- Job: the long lower member of a diagonal brace across the rear of a machine frame. It works in tension only.
- Datum: the M12 bolt in the frame leg at the brace's lower end.
- Other end: the M12 pin of a fork turnbuckle, 1,544 mm from the datum along the diagonal. The fork's slot is 4 mm wide and reaches 24 mm past the pin.
- Two braces cross. Their mounting planes lie 8 mm apart, and they must not touch.
- Load: up to 3 kN, the limit for tightening the turnbuckle.
- Indoors, dry.
- 80 a year.

The turnbuckle takes up length and does the tightening, so this piece can be a flat bar with two holes. It is laser cut from 3 mm S235, and powder coated all over. 4 mm sheet has no play in the fork's 4 mm slot, and can measure about 0.2 mm over, so some straps wouldn't go in. 3 mm sheet that is 0.2 mm over, with 0.1 mm of coat on each face, still has 0.6 mm of play. Where two braces cross, 8 mm between planes less 3 mm of strap leaves a 5 mm gap.

The holes are 13.5 mm for M12, at 1,544 mm centres. The strap is 30 mm wide, so the weakest section, at a hole, is (30 - 13.5) x 3 = 49.5 mm². At 3 kN that carries 61 MPa, far below the steel's 235 MPa yield.

The ends are round and reach 20 mm past the hole centres. That stays inside the fork's 24 mm and leaves no sharp corners on the outside of the frame.

CAD program (CadQuery, mm):

```python
"""End strap."""

from math import hypot
import cadquery as cq

MEDIUM = 3  # goes into the turnbuckle's 4 mm fork with play
CLEAR = {4: 4.5, 5: 5.5, 6: 6.6, 8: 9, 10: 11, 12: 13.5}  # ISO 273 medium
PORTAL_Y = 965
LEG_BOLT_IN = 33
LEG_BOLT_Y = PORTAL_Y - LEG_BOLT_IN
STRAP_W = 30
STRAP_SHORT = 500
TURNBUCKLE = 380
END_STRAP_RISE = 1550
END_STRAP = hypot(2 * LEG_BOLT_Y, END_STRAP_RISE) - STRAP_SHORT - TURNBUCKLE
length = END_STRAP

strap = (
    cq.Workplane("XY", origin=(length / 2, 0, 0))
    .slot2D(length + 10 + STRAP_W, STRAP_W)
    .pushPoints([(-length / 2, 0), (length / 2, 0)])
    .circle(CLEAR[12] / 2)
    .extrude(MEDIUM)
)

result = strap
```
